- Carries drive between a crank gear and a wheel gear on the outside of a toy's gearbox.
- Datum: the floor of a round well in the gearbox wall, 13.6 mm in diameter and 0.7 mm deep.
- A split peg rises from it, 4.0 mm in diameter and 5.5 mm long. Its two barbs measure 4.6 mm across and catch at 4.4 mm.
- Both mating gears: 22 teeth, module 0.9, 20 degrees, axes 15.3 mm from the peg. Their teeth begin 1.6 mm above the datum, and the crank gear's backing disc begins at 5.8 mm.
- Speed 55 rpm. Tooth force up to 4.2 N when a wheel is held.
- Fitted by a child's fingers, runs dry.
- 400,000 a year.

The centre distance settles the tooth count: 15.3 = 0.45 x (22 + N) gives 12 teeth. Injection-moulded ABS is enough, since 4.2 N over 3.9 mm of shared face puts about 5 MPa on the tooth root.

The gear is 5.3 mm thick. Standing 0.2 mm off the well's floor, it ends 0.3 mm below the crank gear's disc. A 1 mm flange, 12.8 mm across, closes the inner end of the teeth. It runs partly in the well, below the mating teeth, and takes the gate so that the teeth stay clean.

The bore is 4.2 mm, which gives 0.2 mm of play on the peg. At the outer end it widens to a 5.2 mm seat, 1.2 mm deep. The barbs open into this seat and hold the gear without standing proud of it. About 1.6 mm of plastic remains between seat and tooth roots.

The teeth have 0.6 degrees of draft toward the outer face, so they leave the mould straight.

The part in FreeCAD (millimetres):

```python
"""Idler. z = 0 is the flange's inner face, 0.2 mm above the well's floor; z points outward."""

import math
import FreeCAD as App
import Part
from FreeCAD import Vector

DRAFT = 1
THICK = 5
HOLE, SEAT, SEAT_DEPTH = 4.2, 5.2, 1.2
LEAST_DRAFT = 0.6
COARSE = 0.9
IDLER_TEETH = 12
COARSE_BACKLASH = 0.25
IDLER_FLANGE = 1
IDLER_THICK = 5.3


def polar(length, angle):
    return Vector(length * math.cos(math.radians(angle)), length * math.sin(math.radians(angle)), 0)


def turned(profile):
    """A solid of revolution from (along the axis, radius) corners."""
    points = [Vector(radius, 0, z) for z, radius in profile]
    face = Part.Face(Part.makePolygon(points + points[:1]))
    return face.revolve(Vector(0, 0, 0), Vector(0, 0, 1), 360)


def pin_hole(thick=THICK):
    """A pin hole: a straight land, a slight flare toward the inner face and a seat for the pin's collar or barb toward the outer."""
    land = (max(SEAT_DEPTH, thick - THICK + SEAT_DEPTH), thick - SEAT_DEPTH)
    return turned([
        (0, 0),
        (0, HOLE / 2 + land[0] * math.tan(math.radians(0.7))),
        (land[0], HOLE / 2),
        (land[1], HOLE / 2),
        (land[1], SEAT / 2),
        (thick, SEAT / 2 + SEAT_DEPTH * math.tan(math.radians(DRAFT))),
        (thick, 0),
    ])


def gear_outline(module, teeth, backlash, inset=0):
    """20 degree involute teeth, the first on +x; each flank is an arc through three points of its involute.

    Every side is moved into the gear by the inset.
    """
    pitch, pressure = module * teeth / 2, math.radians(20)
    base, tip, root = pitch * math.cos(pressure), pitch + module, pitch - module * 1.25
    half = (module * math.pi / 2 - backlash / 2) / (2 * pitch) + math.tan(pressure) - pressure

    def point(radius):
        roll = math.acos(base / max(radius, base))
        return polar(radius, math.degrees(half - math.tan(roll) + roll))

    flank = Part.Arc(*(point(r) for r in (base, (base + tip) / 2, tip))).toShape().Curve
    center, radius = flank.Center, flank.Radius - inset

    # the radial line below the flank, and the direction of the gap's middle
    along = polar(1, math.degrees(half))
    normal = Vector(-along.y, along.x, 0)
    gap = polar(1, 180 / teeth)

    # corners of one side of a tooth
    reach = (root * along.dot(gap) - inset + inset * normal.dot(gap)) / along.dot(gap)
    root_point = along * reach - normal * inset
    reach = center.dot(along) + math.sqrt(radius ** 2 - (center.dot(normal) + inset) ** 2)
    foot_point = along * reach - normal * inset
    x = point(tip).x - inset
    tip_point = Vector(x, center.y + math.sqrt(radius ** 2 - (x - center.x) ** 2), 0)
    toward = (foot_point + tip_point) * 0.5 - center
    middle = center + toward * (radius / toward.Length)

    upper = [root_point, foot_point, middle, tip_point]
    lower = [Vector(p.x, -p.y, 0) for p in upper]
    edges = []
    for k in range(teeth):
        turn = App.Rotation(Vector(0, 0, 1), 360 * k / teeth)
        following = App.Rotation(Vector(0, 0, 1), 360 * (k + 1) / teeth)
        a, b, c, d = [turn.multVec(p) for p in lower]
        h, g, f, e = [turn.multVec(p) for p in upper]
        edges += [
            Part.LineSegment(a, b).toShape(),
            Part.Arc(b, c, d).toShape(),
            Part.LineSegment(d, e).toShape(),
            Part.Arc(e, f, g).toShape(),
            Part.LineSegment(g, h).toShape(),
            Part.LineSegment(h, following.multVec(lower[0])).toShape(),
        ]
    return Part.Wire(edges)


# The teeth narrow by the draft from the flange to the outer face
inset = (IDLER_THICK - IDLER_FLANGE) * math.tan(math.radians(LEAST_DRAFT))
bottom = gear_outline(COARSE, IDLER_TEETH, COARSE_BACKLASH).translated(Vector(0, 0, IDLER_FLANGE))
top = gear_outline(COARSE, IDLER_TEETH, COARSE_BACKLASH, inset).translated(Vector(0, 0, IDLER_THICK))
gear = Part.makeLoft([bottom, top], True, True)

idler = Part.makeCylinder(COARSE * (IDLER_TEETH / 2 + 1) + 0.1, IDLER_FLANGE)
idler = idler.fuse(gear).removeSplitter()
idler = idler.cut(pin_hole(IDLER_THICK))

result = idler
Part.show(result)
```
